- Links a robot's shoulder shaft to the servo that lifts the arm sideways. 40 a year; the same part serves left and right.
- Datum: origin on the servo's axis z; x points to the shaft.
- Servo horn: face at z = 26, twelve M3 threads on a 28 mm circle, 30 degrees apart from x on. Case floor at z = −25, where a flanged bearing, 6 × 12 × 4 mm, supports the other end.
- Case and arm plates sweep a 30 mm radius about z; leads pass beside them.
- Shaft: axis along x, flange face at x = 45, 34 mm across, four M4 threads on a 27 mm circle at 45 degrees. Its 16 mm spigot runs 3 mm on toward the servo.
- One M5 end-stop screw has its head on the shaft's side, on a 43 mm circle, 37.5 degrees from y toward the horn; mirrored in y for the other arm.
- A cover is held by an M3 screw at x = 27 on each side.
- Torque about z: 8 N m rated, 32 N m at stall. The shaft's own servo puts the same about x.

The servo's torque enters at the horn's leg and leaves at the middle of the web, so it twists the strip of web between them. For a strip 48 mm wide and 3 mm thick, 3T/(bt²) gives 56 MPa of shear at 8 N m and 222 MPa at 32. Aluminium 5052 would yield at about half of that. S355 yields at about 205 MPa in shear, a little under the stall load, but the strip is only a few millimetres long between bend and flange, which stiffens it. For this torque alone S355 would be just enough, and a stall test is due.

The shaft's torque about x passes through the legs as a pair of side forces, 55 mm apart and 43.5 mm from the middle of the web's thickness. They twist the web with 0.79 of that torque, and on the horn's side this can add to the twist above: 14.3 N m and 99 MPa with both servos at rated torque, 57.3 N m and 398 MPa with both at stall. That is nearly twice what S355 bears: it would yield right through at 205 MPa × bt²/2, or 44 N m, and the yoke could stay bent if both stall at once. So I choose S700MC, still 3 mm thick, which yields at about 404 MPa in shear. At the surface that is not quite enough, since in a strip only 16 times as wide as it is thick the stress is about 4% higher, 414 MPa. But it yields right through only at 87 N m, so any set is slight. The usual guidance for this grade is an inside bend of 1.5 times the thickness, 4.5 mm. The yoke's is 4 mm, so the sheet must come with its mill's guarantee for that. The stall test must load both ways at once.

It is laser cut, bent to a U with legs 52 mm apart inside, and blackened. The web's inner face lies at 42 mm, 12 mm clear of the sweep, for the leads.

The horn's leg keeps the full width round its screws; the other tapers to a 12 mm radius, since the torque about z does not pass through it, only a side force from the torque about x. That bore is reamed to 11.99 mm for a press fit. Both end-stop threads are in every yoke.

The model, in CadQuery:

```python
"""Shoulder yoke. Of S700MC steel, to bear the stall torque of two large servos at once. It has an end stop thread for each side of the robot."""

import math

import cadquery as cq

SIDES = {1: "left", -1: "right"}
DIAGONALS = (45, 135, 225, 315)
CLEAR = {2: 2.4, 3: 3.4, 4: 4.5, 5: 5.5, 6: 6.6}
BEND_R = {2: 2.5, 3: 4, 5: 6}
SHEET = 3
TIGHT = 0.02
ARM_RANGE = dict(pitch=(-45, 150), roll=(10, 100), twist=(-80, 80), elbow=(0, 110))
MF126 = (6, 12, 4, 8.2)
LARGE = dict(name="Large servo", long=72, wide=40, high=45, near=20, m=4, rows=(12, -44), across=12, amps=2.1)
HORN_H = 6
HORN_PCD = 28
HORN_SCREWS = (60, 120, 240, 300)
IDLER_GAP = 1
FLANGE_PCD = 27
SPIGOT_D = 16
END_STOP_PCD = 43
PITCH_STRIKERS = {k: 90 - k * sum(ARM_RANGE["pitch"]) / 2 for k in SIDES}
SHOULDER_REACH = 45
IDLER_R = 12
IDLER_BORE = MF126[1] - TIGHT / 2
HORN_PILOT = 8.2
YOKE_PILOT = SPIGOT_D + 0.5
CAP_SCREW = 27


def circle_of(d, angles):
    return [(d / 2 * math.cos(math.radians(a)), d / 2 * math.sin(math.radians(a))) for a in angles]


def span(servo):
    """The width between the legs of the servo's yoke."""
    return servo["high"] + HORN_H + IDLER_GAP


def bent_block(start, end, wide, high, r):
    """A block from start to end along x, with its edges at the web rounded."""
    return (
        cq.Workplane("XY", origin=(start, 0, 0))
        .box(end - start, wide, high, centered=(False, True, True))
        .edges("|Y and >X")
        .fillet(r)
    )


def leg_outline(reach, wide, r, height):
    """The plan of a leg with its round end, and of the web next to it."""
    return (
        cq.Workplane("XY")
        .moveTo(reach, -wide / 2)
        .lineTo(reach - 12, -wide / 2)
        .lineTo(0, -r)
        .threePointArc((-r, 0), (0, r))
        .lineTo(reach - 12, wide / 2)
        .lineTo(reach, wide / 2)
        .close()
        .extrude(height)
    )


def yoke(servo, reach, wide):
    """A U on the servo's axis z: the leg at +z takes the horn, the other the idler bearing; the web lies at +x."""
    inside = span(servo)
    outer = bent_block(-wide, reach, wide, inside + 2 * SHEET, BEND_R[SHEET] + SHEET)
    inner = bent_block(-wide, reach - SHEET, wide, inside, BEND_R[SHEET])
    # the round ends of the legs
    plan = leg_outline(reach, wide, wide / 2, 40).union(leg_outline(reach, wide, IDLER_R, -40))
    return outer.cut(inner).intersect(plan)


axis = cq.Workplane("XY")
web = cq.Workplane("YZ", origin=(SHOULDER_REACH, 0, 0))

piece = (
    yoke(LARGE, SHOULDER_REACH, 48)
    .cut(axis.pushPoints(circle_of(HORN_PCD, HORN_SCREWS)).circle(CLEAR[3] / 2).extrude(40))
    .cut(axis.circle(HORN_PILOT / 2).extrude(40))
    .cut(axis.circle(IDLER_BORE / 2).extrude(-40))
    .cut(web.circle(YOKE_PILOT / 2).extrude(-SHEET))
    .cut(web.pushPoints(circle_of(FLANGE_PCD, DIAGONALS)).circle(CLEAR[4] / 2).extrude(-SHEET))
    .cut(axis.pushPoints([(CAP_SCREW, 0)]).circle(3 / 2).extrude(40, both=True))
    .cut(web.pushPoints(circle_of(END_STOP_PCD, PITCH_STRIKERS.values())).circle(5 / 2).extrude(-SHEET))
)

result = piece
```
